Two control sockets sit sunk in the front of an equipment case. This part is the recess round them.

Datum: centre of the opening in the front wall, and that wall's inner face. Sideways is positive to the left, seen from the front.

- Opening in the wall: 99 × 56 mm. The recess joins the inner face round it and leaves all of it free.
- Both sockets are soldered to a board whose front lies 24 mm behind the datum face.
- 25-pin D-sub at (18, 12.5) mm: its flange, 12 mm in front of the board, bears on this part from behind. Shell 39 × 8 mm; #4-40 jack screws 47 mm apart take the pull of the cable.
- USB-B at (-25, 11.5) mm: body 14 × 13 mm, passes through and is held by the board alone.
- Indoor air, up to 40 °C.
- 1,000 a year.

The depth follows from the sockets. The board is 24 mm back and the D-sub's flange stands 12 mm in front of it, so the pan's rear face must lie 12 mm behind the wall.

I make it from 2 mm 5052-H32 sheet, laser cut and bent, because it is welded to the front wall and coated with it. Four walls fold forward from the floor. Outside they measure 103 × 60 mm, so their inner faces line up with the 99 × 56 mm opening. The upper and lower walls run on past their bends to close the corners; the side walls stop 0.2 mm short of them. A 4 mm relief stays open at each rear corner.

The D-sub's cut-out is 42.5 × 11.4 mm. A slot 51 × 3.3 mm across it forms the two notches for the jack screws. The USB cut-out leaves 0.75 mm all round, since that socket is placed by the board and must not touch.

The model, in CadQuery:

```python
"""Connector pan.

The origin lies behind the opening's centre, on the pan's rear face, 12 mm behind the wall's inner face.
Seen from the front, x points left, y up and z to the rear.
PAN_Z and the second figures of DSUB_AT and USB_AT are heights above the case's underside.
"""

import math
import cadquery as cq

UNC_4_CLEAR = 3.3  # #4-40
X, Y, Z = cq.Vector(1, 0, 0), cq.Vector(0, 1, 0), cq.Vector(0, 0, 1)
SIDES = (-1, 1)
T, BEND_R, CORNER_GAP = 2, 2, 0.2  # sheet and its inside radius
OUTER_R = BEND_R + T
PAN_Z, PAN_SIZE, PAN_DEPTH = 101.5, (99, 56), 12
DSUB_AT, DSUB_PITCH, DSUB_CUT, USB_AT, USB_SIZE = (18, 114), 47, (42.5, 11.4), (-25, 113), (14, 13)


def opening(place, size, radius):
    return (
        cq.Workplane("XY", origin=(*place, -T))
        .box(*size, T, centered=(True, True, False))
        .edges("|Z")
        .fillet(radius)
    )


def flange(corner, out, up, length, height, longer=0):
    """A bend and its wall, from the middle of the outer corner; the wall may run on past the bend."""
    plane = cq.Plane(origin=corner, xDir=out, normal=out.cross(up))
    diagonal = math.sqrt(0.5)
    bend = (
        cq.Workplane(plane)
        .moveTo(-OUTER_R, 0)
        .threePointArc((OUTER_R * (diagonal - 1), OUTER_R * (1 - diagonal)), (0, OUTER_R))
        .lineTo(-T, OUTER_R)
        .threePointArc((BEND_R * diagonal - OUTER_R, OUTER_R - BEND_R * diagonal), (-OUTER_R, T))
        .close()
        .extrude(length / 2, both=True)
    )
    wall = (
        cq.Workplane(plane)
        .moveTo(-T, OUTER_R)
        .rect(T, height - OUTER_R, centered=False)
        .extrude(length / 2 + longer, both=True)
    )
    return bend.union(wall)


wide, high = (size + 2 * T for size in PAN_SIZE)
pan = cq.Workplane("XY", origin=(0, 0, -T)).box(
    wide - 2 * OUTER_R, high - 2 * OUTER_R, T, centered=(True, True, False)
)
for s in SIDES:
    pan = pan.union(flange((0, s * high / 2, 0), Y * s, -Z, wide - 2 * OUTER_R, PAN_DEPTH, OUTER_R))
    pan = pan.union(flange((s * wide / 2, 0, 0), X * s, -Z, high - 2 * OUTER_R, PAN_DEPTH, BEND_R - CORNER_GAP))
for size in (DSUB_CUT, (DSUB_PITCH + 4, UNC_4_CLEAR)):  # IEC 60807-3 size 25, mounted from behind
    pan = pan.cut(opening((DSUB_AT[0], DSUB_AT[1] - PAN_Z), size, 1.5))
pan = pan.cut(opening((USB_AT[0], USB_AT[1] - PAN_Z), [size + 1.5 for size in USB_SIZE], 1))

result = pan
```
